- Keeps a pawl pressed to the teeth of a pipe cutter's blade, so that it drops in at every squeeze.
- Datum: axis of the pawl's 4 mm pin, seen from the front with the handles shut; x along the handle, y up.
- The pin crosses the pawl's two cheeks, which stand 5.8 mm apart. The spring has to live between them.
- Pawl: its back edge, at (8.1, 10.0), is to be pushed anticlockwise.
- Handle: a flat floor runs from (5.9, -2.5) to (10.5, -1.9).
- From this position the pawl swings 12° clockwise and 42° anticlockwise relative to the handle.
- Torque on the pawl: 10 N mm or more throughout.
- About 13 strokes per cut, in grease and some grit.
- Number needed: 50,000 a year.

A torsion spring on the pin itself needs no extra post. Spring wire of 0.7 mm, wound in 5.4 turns, makes a coil 4.8 mm long, which leaves 1 mm between the cheeks. Its inside diameter of 4.7 mm stays clear of the pin when it winds up.

One leg, 13.5 mm long, reaches the back edge of the pawl. The other, 9 mm, lies on the handle's floor. Both are straight, so the piece comes finished off a wire former and drops in from above.

With the handles shut it is wound by 72°. Over the pawl's swing this runs from 30° to 84°. Counting the legs as 0.4 turn, the torque is about 13 to 36 N mm, above the 10 asked for. The top value bends the wire to 32 × 36 / (π × 0.7³), about 1070 MPa. That is moderate for such wire, which matters because this spring works at every squeeze.

The model, in FreeCAD:

```python
"""Drive spring, drawn in place with the handles shut, so already wound by 72°.

It must leave the wire former with 72° less: 5.2 turns, 4.9 mm inside.
"""

import FreeCAD as App
import Part
from FreeCAD import Vector
from math import cos, radians, sin


def polar(r, angle, centre=(0, 0)):
    return (centre[0] + r * cos(radians(angle)), centre[1] + r * sin(radians(angle)))


SPRINGS = {
    "Blade spring": (1, 6.3, 4, (-117.9, 12), (69.5, 10.8), 130),
    "Drive spring": (0.7, 2.7, 5, (37.6, 13.5), (6.2, 9), 72),
    "Holding spring": (0.7, 3.05, 5, (0.6, 6.5), (-6.1, 9.5), 80),
    "Handle spring": (1.4, 5.8, 3, (-32.6, 15.6), (3.5, 8), 52),
    "Rest spring": (1.9, 9.5, 2, (10, 14.4), (-26.4, 15), 33),
}
COIL_GAP = 0.05


def spring_sweep(name):
    wire, radius, turns, first, last, preload = SPRINGS[name]
    return 360 * turns + (last[0] - first[0] - 180) % 360


def spring_legs(name):
    """Centre lines of the legs: the first runs into the front of the coil, the last leaves its back."""
    wire, radius, turns, first, last, preload = SPRINGS[name]
    start, end, length = polar(radius, first[0] + 90), polar(radius, last[0] - 90), (wire + COIL_GAP) * spring_sweep(name) / 360
    return (
        Part.makeLine(Vector(*polar(first[1], first[0], start), 0), Vector(*start, 0)),
        Part.makeLine(Vector(*end, -length), Vector(*polar(last[1], last[0], end), -length)),
    )


name = "Drive spring"

wire, radius, turns, (heading, _) = SPRINGS[name][:4]
first, last = spring_legs(name)
coil = (
    Part.makeHelix(wire + COIL_GAP, -last.valueAt(0).z, radius)
    .mirror(Vector(0, 0, 0), Vector(0, 0, 1))
    .rotated(Vector(0, 0, 0), Vector(0, 0, 1), heading + 90)
)
path = Part.Wire([first, *coil.Edges, last])

profile = Part.Wire(Part.Circle(first.valueAt(0), first.tangentAt(0), wire / 2).toShape())
result = path.makePipeShell([profile], True, False)
Part.show(result)
```
